- Shields the power bars and converters at a drone's tail from spray, while the battery beside them is lifted straight out by hand.
- Datum: middle of the rear beam's top face; x across, y aft, z up.
- Rails run forward from y = 36 under both sides, tops at z = 0, outer faces at x ±185. Clear them by 1 mm.
- Its deck's top is at z = 36, with 3.5 mm screws from below at (±118, 55) and (±56, 71).
- A radar 66 mm wide faces aft below it, its top at z = −40.5.
- The battery, its plug and leads need open space: |x| < 140 for y < −40; |x| < 70 for y < −5; |x| < 45 for y < 15.
- Arms fold past at x ±195.
- 200 a year, in strong sun.

Most of this shape follows from what must stay open. The front edge steps back round the battery and ends in a notch at y = 20 for the plug and leads. Two wings run forward over the rails to y = −100.

Behind the beam a skirt hangs down to between z = −36 and −60, to keep spray off the converters. It is cut away at z = −40 over the radar.

I mould it in ASA, which keeps its colour and toughness outdoors, with a 2.4 mm wall, or 3.6 mm where the panel and border on the tail stand proud. It draws upward with 1° on the side walls, and the parting line follows the stepped rim. The top is crowned about 25 mm from middle to edge, so water runs off and the large surface is stiffer than a flat one. Four posts inside reach down to the deck and take the screws from below, so the outside has no holes.

The part in build123d (millimetres):

```python
"""Tail cover."""

from functools import cache
from math import radians, sin, tan
from build123d import *

frame_height, frame_pitch = 530, 12
rail_h = 55
rail_top = rail_h / 2
corner_y = 308
deck_t = 2
bend_k = 0.38
tail_bends = [(30, 90, 0), (62.5, -90, 0), (117, -90, 0)]
tail_boss_at = [(-118, 86), (118, 86), (-56, 102), (56, 102)]
cover_wall, cover_draft, cover_half, cover_gap = 2.4, 1.5, 184, 1
boss_d = 7
boss_pilot = 2.8
tail_pilot = 22
tail_rows = [(-105, 90, 24), (-30, 90, 26), (15, 85, 26), (62, 77, 25), (135, 62, 24)]
tail_plan = [(66, 129, 4), (86, 118, 4), (cover_half, 86, 6), (cover_half, -100, 3), (147, -100, 3), (145, -33, 10), (78, -33, 5), (74, 0, 14), (46, 20, 14)]
tail_swells = [(6, (-45, 76, 93), (52, 70, 73)), (2.5, (-105, 168, 73.5), (-5, 168, 63))]
tail_border = [(64, -46), (178, -24), (178, -70), (64, -70)]
sides = (-1, 1)
Z = Vector(0, 0, 1)
cut = Mode.SUBTRACT


def rounded_path(points, closed):
    """Lines through (point, radius) pairs, each corner rounded by its radius."""
    count, spans = len(points), []
    for i, (p, r) in enumerate(points):
        if not r or not closed and i in (0, count - 1):
            spans.append((p,))
            continue
        a, b = (points[i - 1][0] - p).normalized(), (points[(i + 1) % count][0] - p).normalized()
        half = radians(a.get_angle(b)) / 2
        spans.append((p + a * (r / tan(half)), p + (a + b).normalized() * (r / sin(half) - r), p + b * (r / tan(half))))
    edges = []
    for i, span in enumerate(spans):
        if len(span) == 3:
            edges.append(Edge.make_three_point_arc(*span))
        following = spans[(i + 1) % count][0]
        if (closed or i < count - 1) and (following - span[-1]).length > 1e-6:
            edges.append(Edge.make_line(span[-1], following))
    return Wire(edges)


def outline(*points):
    """A face in the XY plane through (x, y) or (x, y, corner radius)."""
    area = sum(a[0] * b[1] - b[0] * a[1] for a, b in zip(points, points[1:] + points[:1]))
    return Face(rounded_path([(Vector(p[0], p[1]), p[2] if len(p) > 2 else 0) for p in (points if area > 0 else points[::-1])], True))


def both_halves(points):
    """The points of the +x half, and their mirror images."""
    return [*points, *[(-p[0], *p[1:]) for p in reversed(points)]]


def inset(points, by):
    """An anticlockwise outline moved inward; corner radii follow."""
    moved = []
    for a, p, b in zip(points[-1:] + points[:-1], points, points[1:] + points[:1]):
        u, v = Vector(p[0] - a[0], p[1] - a[1]).normalized(), Vector(b[0] - p[0], b[1] - p[1]).normalized()
        q = Vector(p[0], p[1]) + (Z.cross(u) + Z.cross(v)) * (by / (1 + u.dot(v)))
        moved.append((q.X, q.Y, *[max(r - by * (1 if u.cross(v).Z > 0 else -1), 0.6) for r in p[2:]]))
    return moved


def drafted(points, z0, z1, wall=0.0, draft=cover_draft):
    """A prism that has the outline at z = 0 and narrows upward."""
    return Solid.make_loft([Pos(0, 0, z) * outline(*inset(points, wall + z * tan(radians(draft)))).outer_wire() for z in (z0, z1)], True)


def slab(face, plane, start, end):
    """A face laid on a plane and drawn out along its normal."""
    return Solid.extrude(plane.offset(start) * face, plane.z_dir * (end - start))


def turned(*points):
    """A solid of revolution about Z from (radius, z) points."""
    return Solid.revolve(Plane.XZ * outline(*points), 360, Axis.Z)


def facets(planes, wall=0.0):
    """What lies behind all of these planes, each moved inward by wall."""
    solid = Solid.make_box(900, 900, 900, Plane((-450, -450, -450)))
    for plane in planes:
        solid = solid.split(plane.offset(-wall), Keep.BOTTOM)
    return solid


def through(a, b, c, outward):
    a, b, c = Vector(a), Vector(b), Vector(c)
    normal = (b - a).cross(c - a)
    return Plane(a, z_dir=normal if normal.dot(Vector(outward)) > 0 else -normal)


def allowance(angle, t):
    """The flat length of a bend whose inside radius is one thickness."""
    return radians(abs(angle)) * t * (1 + bend_k)


def panel(bends, t, count):
    """Where the flat's coordinates lie after the first count bends."""
    place = Location()
    for start, angle, _ in bends[:count]:
        centre = 2 * t if angle > 0 else -t
        place = place * Pos(0, start, centre) * Rot(angle, 0, 0) * Pos(0, -start - allowance(angle, t), -centre)
    return place


def spot(place, *point):
    return (place * Pos(*point)).position


FRAME = Pos(0, 0, frame_height) * Rot(-frame_pitch, 0, 0)
beams = [FRAME * Pos(0, -corner_y, 0) * Rot(0, 0, 180), FRAME * Pos(0, corner_y, 0)]
NOSE_DECK, TAIL_DECK = (p * Pos(0, 0, rail_top) for p in beams)
SHELF, TAIL_TAB = (TAIL_DECK * panel(tail_bends, deck_t, n) for n in (2, 3))


def boss(x, y, z, height=70):
    """A post that stands down from a cover onto its deck."""
    return Pos(x, y, z) * turned((0, 0), (boss_d / 2 - 0.3, 0), (boss_d / 2 - 0.3 + height * 0.012, height), (0, height))


def pilot(x, y, z, depth):
    return Pos(x, y, z) * turned((0, -1), (boss_pilot / 2, -1), (boss_pilot / 2, 0), (boss_pilot / 2 - depth * 0.01, depth), (0, depth))


def tail_body(wall):
    """A crowned top with four swells within the plan outline, bevelled along the tail, which has a raised panel and border; wall gives the room inside."""
    rings = []
    for y, crown, fall in tail_rows:
        left, top, right = (Vector(x, y, z - wall * 1.04) for x, z in ((-200, crown - fall * 1.18), (0, crown), (200, crown - fall * 1.18)))
        base = [Vector(200, y, -90), Vector(-200, y, -90)]
        rings.append(Wire([Edge.make_three_point_arc(left, top, right), *[Edge.make_line(a, b) for a, b in zip([right, *base], [*base, left])]]))
    bevels = [Plane((0, 122, 65), z_dir=(0, 1, 0.45))]
    for s in sides:
        bevels += [through((s * 72, 100, 68), (s * cover_half, 62, 51), (s * 86, 117, 57), Z), through((s * 72, 100, 68), (s * 50, 123, 64), (s * 72, 126, 46), Z)]
    swells = [Solid.make_loft([Plane.XZ.offset(-y) * (Pos(s * x, z - wall * 1.04) * outline(*both_halves([(half + 24 - wall / 3, -16), (half - wall / 3, 0)]))).outer_wire() for y, x, z in ends])
              for half, *ends in tail_swells for s in sides]
    plan = both_halves(tail_plan)[::-1]
    body = (Solid.make_loft(rings) + swells) & drafted(plan, -80, 110, wall, 1) & facets(bevels, wall)
    if not wall:
        body += drafted(both_halves([(44, 127), (44, 130.2)]), -70, 25, 0, 1)
        body += [drafted(plan, -80, 0, -1.2, 1) & slab(outline(*[(s * x, z) for x, z in tail_border]), Plane.XZ, -140, -60) for s in sides]
    return body


def under_tail():
    """All that lies below the tail cover's rim: the top of the rails, then a skirt with a notch for the radar."""
    skirt = outline(*both_halves([(260, -150), (260, -36), (cover_half, -36), (62, -60), (45, -60), (41, -40)]))
    return slab(outline((-200, cover_gap), (42, cover_gap), (52, -150), (-200, -150)), Plane.YZ, -260, 260) + slab(skirt, Plane.XZ, -200, 0)


tail_bosses = [spot(TAIL_DECK.inverse() * SHELF, x, y, deck_t) for x, y in tail_boss_at]


@cache
def make_tail_cover():
    with BuildPart() as cover:
        add(tail_body(0))
        add([tail_body(cover_wall), under_tail()], mode=cut)
        add([boss(*p) & tail_body(cover_wall / 2) for p in tail_bosses])
        add([pilot(*p, tail_pilot) for p in tail_bosses], mode=cut)
    return cover.part


result = make_tail_cover()
```
